A flap must hide the handle and key cylinder of an outdoor door lock that the public can reach, and take a padlock. It turns on a 4 mm pin across the lock case's recess, which is 69 mm wide and 17 mm deep; the pin lies 11 mm above the recess floor, 23.5 mm from its top and 135.5 mm from its bottom. On the centre line, the handle turns 56 mm below the pin, 52 mm long and 13.1 mm high, and a 19 mm key cylinder sits 98 mm below it. A staple of 3 mm wire stands 125 mm below the pin and 18 mm right of centre, where a 6 mm shackle passes parallel to the pin, 7.5 mm above the floor. The flap swings up 150 degrees and must stay wherever it is left: a sprung washer fills 0.7 mm at each side, and together they resist with about 100 N mm. 600 a year.

Pin knuckle, front and padlock fin all run straight across the flap, so one aluminium extrusion gives the whole section. Slices are sawn off and faced to 67.6 mm, which leaves 0.7 mm a side for the washers.

The slice is then hollowed from behind to 3 mm walls. Shut, its rim rests on the recess floor and its front lies flush with the case. The cavity is 14 mm deep, 0.9 mm more than the handle needs, and ends 1.5 mm below the key cylinder.

Thin walls also keep it light. About 0.12 kg at 53 mm from the pin is 63 N mm, which the washers' 100 N mm can hold at any angle.

The fin, 5 mm thick and flush with the front, is milled back to a tongue 26 mm wide. Its slot, 18 mm wide and 8 mm high, goes over the staple. The pin hole is 4.3 mm, so the flap turns on the fixed pin.

An eye beside the staple, inside the recess, couldn't take a common padlock. Only 15 mm lie between the staple and the recess's right wall, while the free leg of a 6 mm shackle needs about 30 mm to enter from there; entered from the left, it leaves the padlock's body those same 15 mm. So the padlock hangs in front of the flap, with its shackle upright.

For this, the staple's designer is asked to turn it a quarter, so that it stands 15 mm wide across the flap, and to make it 31 mm high; the case's designer is asked to turn the holes for its legs with it. The staple then stands 14 mm out through the slot, with 11 mm inside its bow for the shackle. The slot leaves it 1.5 mm at each side, and clears its tip by 1.1 mm as the flap swings. Over the unturned staple, the flap can't shut.

The part in CadQuery (millimetres):

```python
"""Lock cover. It hangs from its pin on X. Shut, its tongue lies over the staple, which stands out through the slot for a padlock."""

import cadquery as cq

EDGE_T = 2
SKIN_Y = EDGE_T
LOCK_W, LOCK_DEEP, LOCK_WALL, LOCK_FLOOR = 85, 20, 8, 3
LOCK_FACE = SKIN_Y - LOCK_DEEP
WAVE_GAP = 0.7
COVER_W = LOCK_W - 2 * (LOCK_WALL + WAVE_GAP)
COVER_L = 112
COVER_KNUCKLE = 12
COVER_WALL = 3
COVER_BORE = 4.3
TONGUE_W, TONGUE_T, TONGUE_L = 26, 5, 22  # flush with the front, below the cover's lower edge
COVER_PIVOT = (LOCK_FACE + COVER_KNUCKLE / 2, 56)
STAPLE_AT = (18, -69)
SLOT_W, SLOT_H, SLOT_AT = 18, 8, (STAPLE_AT[0], STAPLE_AT[1] - COVER_PIVOT[1])  # for the turned staple, from the cover's pivot

r, back = COVER_KNUCKLE / 2, SKIN_Y - LOCK_FLOOR - COVER_PIVOT[0]

cover = (
    cq.Workplane("YZ")
    .moveTo(-r, 0)
    .lineTo(-r, -COVER_L - TONGUE_L)
    .lineTo(TONGUE_T - r, -COVER_L - TONGUE_L)
    .lineTo(TONGUE_T - r, -COVER_L)
    .lineTo(back, -COVER_L)
    .lineTo(back, -30)
    .lineTo(r, 0)
    .threePointArc((0, r), (-r, 0))
    .close()
    .extrude(COVER_W / 2, both=True)
    .edges("|X").edges("<Z").edges("<Y")
    .fillet(2)
)

# What is milled off the fin, on both sides of the tongue
beside_tongue = (
    cq.Workplane("XY", origin=(0, 0, -COVER_L))
    .rect(2 * COVER_W, 2 * LOCK_DEEP)
    .center(SLOT_AT[0], 0)
    .rect(TONGUE_W, LOCK_DEEP)
    .extrude(-2 * TONGUE_L)
)

cover_hollow = (
    cq.Workplane("XZ", origin=(0, COVER_WALL - r, 0))
    .center(0, -COVER_L / 2 - 3)
    .rect(COVER_W - 2 * COVER_WALL, COVER_L - 12)
    .extrude(-2 * LOCK_DEEP)
    .edges("|Y")
    .fillet(4.5)
)

pin_bore = cq.Workplane("YZ").circle(COVER_BORE / 2).extrude(COVER_W, both=True)
staple_slot = (
    cq.Workplane("XZ")
    .center(*SLOT_AT)
    .slot2D(SLOT_W, SLOT_H)
    .extrude(COVER_W, both=True)
)

result = cover.cut(beside_tongue).cut(cover_hollow).cut(pin_bore).cut(staple_slot)
```
